We need the plate that ties a welding robot to a concrete floor. Datum: the robot's waist axis, with +y to the front. The robot's four feet take M16 x 35 bolts at x ±176, y ±176, through 19 mm of iron. The feet reach x ±242 and y ±209. Behind them a connector box, 226 wide, and its plugs reach back to y = -408, and nothing should tread on the plugs from outside the plate.

Four M12 floor anchors hold it, and a socket must reach their nuts. The floor area is 600 x 950 mm. The arm can tip the plate with 2100 N m in any direction and twist it with 1400. Cable trays and guards will want M10 threads near the front and rear ends. The workshop is dry and dusty. 300 a year.

Mild steel plate, 20 mm thick, is enough: a 35 mm bolt through a 19 mm foot leaves 16 mm in the thread, one diameter, so the plate needs no nuts underneath. It is laser cut to 508 x 836 mm, then drilled and tapped, and weighs about 66 kg.

The width just covers the feet. The length takes the plugs at the rear and puts the anchors clear of feet and box, 332 mm apart across and 780 along. Sideways is the worst way to tip: from an anchor to the far edge is 420 mm, so 2100 N m pulls two anchors with 5 kN together, before the weight helps.

Anchor holes are 14 mm. Sixteen M10 threads go right through, eight near each end. The edges get a 0.5 mm chamfer, and the plate is blackened.

The part in CadQuery (millimetres):

```python
"""Floor plate."""

import cadquery as cq

PLATE_T = 20

PLATE_X, PLATE_Y = (-258, 250), (-424, 412)
PLATE_MIDDLE = (sum(PLATE_X) / 2, sum(PLATE_Y) / 2)
PLATE_CORNER = 5
PLATE_CHAMFER = 0.5
ANCHOR_D = 14
# Tapped holes stand at the major diameter for the length of the thread.
SPARE_D = 10
SPARE_HOLES = [(x, y) for x in (-230, -75, 75, 230) for y in (-402, -310, 310, 402)]
FOOT_BOLT = 176
FOOT_BOLT_D = 16

plate = (
    cq.Workplane("XY")
    .center(*PLATE_MIDDLE)
    .rect(PLATE_X[1] - PLATE_X[0], PLATE_Y[1] - PLATE_Y[0])
    .extrude(PLATE_T)
    .edges("|Z")
    .fillet(PLATE_CORNER)
    .faces("|Z")
    .edges()
    .chamfer(PLATE_CHAMFER)
)

# The holes are chamfered at the top only.
plate = (
    plate.faces(">Z")
    .workplane(origin=(0, 0, PLATE_T))
    .rarray(2 * FOOT_BOLT, 2 * FOOT_BOLT, 2, 2)
    .cskHole(FOOT_BOLT_D, FOOT_BOLT_D + 2 * PLATE_CHAMFER, 90)
    .faces(">Z")
    .workplane(origin=(*PLATE_MIDDLE, PLATE_T))
    .rarray(2 * 166, 2 * 390, 2, 2)
    .cskHole(ANCHOR_D, ANCHOR_D + 2 * PLATE_CHAMFER, 90)
    .faces(">Z")
    .workplane(origin=(*PLATE_MIDDLE, PLATE_T))
    .pushPoints(SPARE_HOLES)
    .cskHole(SPARE_D, SPARE_D + 2 * PLATE_CHAMFER, 90)
)

result = plate
```
